- Covers the place where a slide takes single screws from a queue to a drop hole. The operator removes it by hand to clear jams.
- Datum: top face of the separator body, 29 mm wide (x); y runs along the slide from the body's near end.
- Slide: in a groove from x = 10.6 to 22.1, its top 0.2 mm below the face. It must not lift.
- M4 thread in the body at x = 6, y = 20.
- Track plate: from y = 43 onward, 10.3 mm high at x = 0, falling to 3 mm at x = 19.
- Drop hole at x = 13, y = 55. Heads up to 8.5 mm across must not jump out. The fixed roof over the queue is 9 mm up and starts at y = 69.
- 120 a year.

One piece does two jobs: a solid foot bridges the groove and keeps the slide down, and a roof reaches from it over the drop hole. I mill it from aluminium 6061-T6, light to lift off, and anodise it.

The foot runs from y = 7 to 42.8. Its end face stands 0.2 mm from the track plate, which stops the cover turning on its single screw. That screw is an M4 thumb screw through a 4.5 mm hole, so no tool is needed.

The roof's underside is 9 mm up, level with the fixed roof, and runs to y = 64.5, past the drop hole. It is 7 mm thick, with a small chamfer under its free edge. The track plate rises to 10.3 mm at x = 0 and would hit the roof there, so that corner is cut away up to x = 6.

The part in build123d (millimetres):

```python
"""Separator cover."""

import math
from functools import cache
from build123d import *

X = Vector(1, 0, 0)
Z = Vector(0, 0, 1)
CUT = Mode.SUBTRACT
CLEAR = {3: 3.4, 4: 4.5, 5: 5.5, 6: 6.6, 8: 9}
SEPARATOR_X = (88, 117)
SEPARATOR_Z = (-89, -52)
TRACK_Y = (-27, 10)
ROOF_X, ROOF_Y, ROOF_Z, SEPARATOR_TOP, THUMB_SCREW = 94, (-63, -5.5), -43, -36, (94, -50)


def outline(points):
    """A sketch through (u, v) or (u, v, corner radius)."""
    corners = []
    for before, here, after in zip(points[-1:] + points[:-1], points, points[1:] + points[:1]):
        p = Vector(*here[:2])
        if len(here) < 3:
            corners.append([p])
            continue
        u, v, r = (Vector(*before[:2]) - p).normalized(), (Vector(*after[:2]) - p).normalized(), here[2]
        half = math.radians(u.get_angle(v)) / 2
        corners.append([p + u * (r / math.tan(half)), p + (u + v).normalized() * (r / math.sin(half) - r), p + v * (r / math.tan(half))])
    with BuildSketch(mode=Mode.PRIVATE) as sketch:
        with BuildLine():
            for corner, following in zip(corners, corners[1:] + corners[:1]):
                if len(corner) == 3:
                    ThreePointArc(*corner)
                if (following[0] - corner[-1]).length > 1e-6:
                    Line(corner[-1], following[0])
        make_face()
    return sketch.sketch


def oblong(u0, u1, v0, v1, r=0):
    return [(u, v, r) if r else (u, v) for u, v in ((u0, v0), (u1, v0), (u1, v1), (u0, v1))]


def plan(points, z0, z1, mode=Mode.ADD):
    extrude(Plane.XY.offset(z0) * outline(points), z1 - z0, dir=Z, mode=mode)


def front(points, x0, x1, mode=Mode.ADD):
    extrude(Plane.YZ.offset(x0) * outline(points), x1 - x0, dir=X, mode=mode)


def spot(at, way):
    return Plane(origin=at, z_dir=way).location


def pegs(points, way, d, length, mode=Mode.ADD):
    with Locations([spot(p, way) for p in points]):
        Cylinder(d / 2, length, align=(Align.CENTER, Align.CENTER, Align.MIN), mode=mode)


def holes(points, way, d, depth):
    pegs(points, way, d, depth, CUT)


@cache
def make_separator_cover():
    """It bridges the slide, and its roof over the drop hole lies level with the fixed roof over the queue. It comes off by hand to clear a jam.

    The brief's datum (x = 0, y = 0, top face of the body) lies at (88, -70, -52) here; the axes point the same way.
    """
    (x0, x1), (near, edge), low, foot = SEPARATOR_X, ROOF_Y, SEPARATOR_Z[1], TRACK_Y[0] - 0.2
    with BuildPart() as cover:
        front([(near, low), (foot, low), (foot, ROOF_Z), (edge - 1.5, ROOF_Z), (edge, ROOF_Z + 1.5), (edge, SEPARATOR_TOP), (near, SEPARATOR_TOP)], x0, x1)
        plan(oblong(x0 - 8, ROOF_X, foot, edge + 8, 4.2), low, SEPARATOR_TOP, CUT)
        holes([(*THUMB_SCREW, low)], Z, CLEAR[4], SEPARATOR_TOP - low)
    return cover.part


result = make_separator_cover()
```
